Inside a two-person submersible a steering shaft runs along the floor, right where people climb down. It needs a cover that also serves as the step under the hatch. Sizes in mm from the hull's axis, x forward, y to port, z up.
- The shaft is 22.2 thick. Its centre runs from y = 30, z = -328 at x = -80 to y = 1, z = -419 at x = 660.
- Three frames, each 12.7 thick, offer level floors at z = -410, at x = -80, 280 and 660; the last is notched 32 wide for the shaft. The cover is fixed to them for good.
- Couches begin at y = ±60.
- The hatch is centred over x = 280. Allow 2 kN for a person coming down.
- Damp, salty air; two a year.

A folded channel, open side down, covers the shaft and makes a flat step in one piece. It is cut from 3 mm S355 sheet and bent twice on the brake, with 5 mm inside radii.

Outside it is 114 mm wide, which leaves 3 mm to each couch. The legs are 100 mm high, because the shaft is highest at the after end: there it clears the roof by about 3 mm. A frame right below carries the legs, and between them the roof sags about 0.5 mm under a foot, so it stays clear. Under the hatch the gap is 48 mm. The length, 752 mm, reaches over all three frames, so no end hangs free.

As a beam between frames it hardly notices a person: 2 kN in the middle of 380 mm makes 13 MPa. The flat top matters more. A foot spread over a 150 mm strip, spanning 108 mm between the legs, makes about 117 MPa, a third of yield.

Under plain paint the step would be smooth, and wet soles would slip on it. Steel needs paint in this salty air anyway, so on the flat top, 98 mm wide and 752 mm long, the last coat is a non-slip one with grit. It goes on once the channel is welded to the frames, and is renewed when it wears smooth.

The model, in CadQuery:

```python
"""Tunnel. A channel, drawn lying on its back: x points to port, y forward and z down.

The origin lies in the middle of the step's top face, at x = 290, y = 0, z = -310 from the hull's axis.
Once it is welded in, the flat top gets a non-slip last coat with grit, which isn't drawn.
"""

import cadquery as cq

T3 = 3.04
TUNNEL_X, TUNNEL_W, TUNNEL_H, TUNNEL_BEND_R = (-86, 666), 114, 100, 5  # covers the shaft, and is the step under the hatch

length = TUNNEL_X[1] - TUNNEL_X[0]

inside = (
    cq.Workplane("XY", origin=(0, 0, T3))
    .box(TUNNEL_W - 2 * T3, length, TUNNEL_H - T3, centered=(True, True, False))
    .faces("<Z").edges("|Y").fillet(TUNNEL_BEND_R)
)

result = (
    cq.Workplane("XY")
    .box(TUNNEL_W, length, TUNNEL_H, centered=(True, True, False))
    .faces("<Z").edges("|Y").fillet(TUNNEL_BEND_R + T3)
    .cut(inside)
)
```
